Design the part that holds a light sensing lever's two bearings and locates its rotary encoder. Datum: the encoder-side face of a 4.8 mm thick plastic bracket, positive toward the lever.

- The bracket has a 12.3 mm hole for this part.
- Bearings: 4 × 8 × 3 mm, flange 9.2 × 0.6 mm. They are ordered with 13 to 20 µm of radial play, as pressing them in takes up some of it, and a wave washer on the shaft preloads the pair. The lever-side bearing's outer face must lie at +5.9 mm.
- The encoder mounts on the other side with two M2 screws on a 19.05 mm circle, which end in the bracket. It must be square to the shaft. A 10.4 mm recess in it clears the bearing flange.
- Side pull at the lever's tip, parallel to the shaft, is up to 0.5 N, 158 mm from the shaft. Play there spoils the reading.
- Build quantity: 80 a year.

Alignment decides this part. Both bearings sit in a single 7.99 mm bore, reamed right through, so they are in line without a second set-up. Their flanges stop on the two end faces and need no shoulders inside.

The body is 6.8 mm long, from −1.5 to +5.3 mm. With the 0.6 mm flange, the lever-side bearing ends at +5.9 mm. The bearing centres are 5 mm apart, so the side pull loads each with 0.5 × 158 / 5 = 16 N.

A 12 mm boss enters the bracket and leaves a 2 mm wall round the bearings. The flange is 24 mm across and 1.5 mm thick. The encoder stands on this metal face instead of on plastic, and its two screws pass through 2.2 mm holes and clamp both parts.

It is turned from 6061-T6, and the screw holes are drilled in a jig. Chamfers of 0.3 mm at both ends of the bore guide the bearings in.

The model, in FreeCAD:

```python
"""Bearing housing."""

import FreeCAD as App
import Part
from FreeCAD import Vector

HOUSING_D, HOUSING_Z, HOUSING_FLANGE = 12, (-1.5, 5.3), 24  # the encoder stands on the flange, and its screws clamp both
BEARING_OD = 8
ENCODER_PCD = 19.05
CLEAR = {2: 2.2, 3: 3.4, 4: 4.8}  # holes for screws, by thread size
SIDES = (-1, 1)  # either side of the shaft


def turned(profile):
    """A solid of revolution about z from (radius, z) points."""
    points = [Vector(r, 0, z) for r, z in profile]
    face = Part.Face(Part.makePolygon(points + points[:1]))
    return face.revolve(Vector(0, 0, 0), Vector(0, 0, 1), 360)


LEAD_IN = 0.3
ENCODER_SCREWS = [(0, s * ENCODER_PCD / 2) for s in SIDES]
BEARING_SEAT = BEARING_OD - 0.01  # N7
HOUSING_PROFILE = [(HOUSING_FLANGE / 2, HOUSING_Z[0]), (HOUSING_FLANGE / 2, 0), (HOUSING_D / 2, 0), (HOUSING_D / 2, HOUSING_Z[1] - LEAD_IN), (HOUSING_D / 2 - LEAD_IN, HOUSING_Z[1])]
BORE_PROFILE = [
    (BEARING_SEAT / 2 + LEAD_IN, HOUSING_Z[1]),
    (BEARING_SEAT / 2, HOUSING_Z[1] - LEAD_IN),
    (BEARING_SEAT / 2, HOUSING_Z[0] + LEAD_IN),
    (BEARING_SEAT / 2 + LEAD_IN, HOUSING_Z[0]),
]

housing = turned(HOUSING_PROFILE + BORE_PROFILE)
for x, y in ENCODER_SCREWS:
    housing = housing.cut(Part.makeCylinder(CLEAR[2] / 2, HOUSING_Z[1] - HOUSING_Z[0], Vector(x, y, HOUSING_Z[0] - 1)))

result = housing
Part.show(result)
```
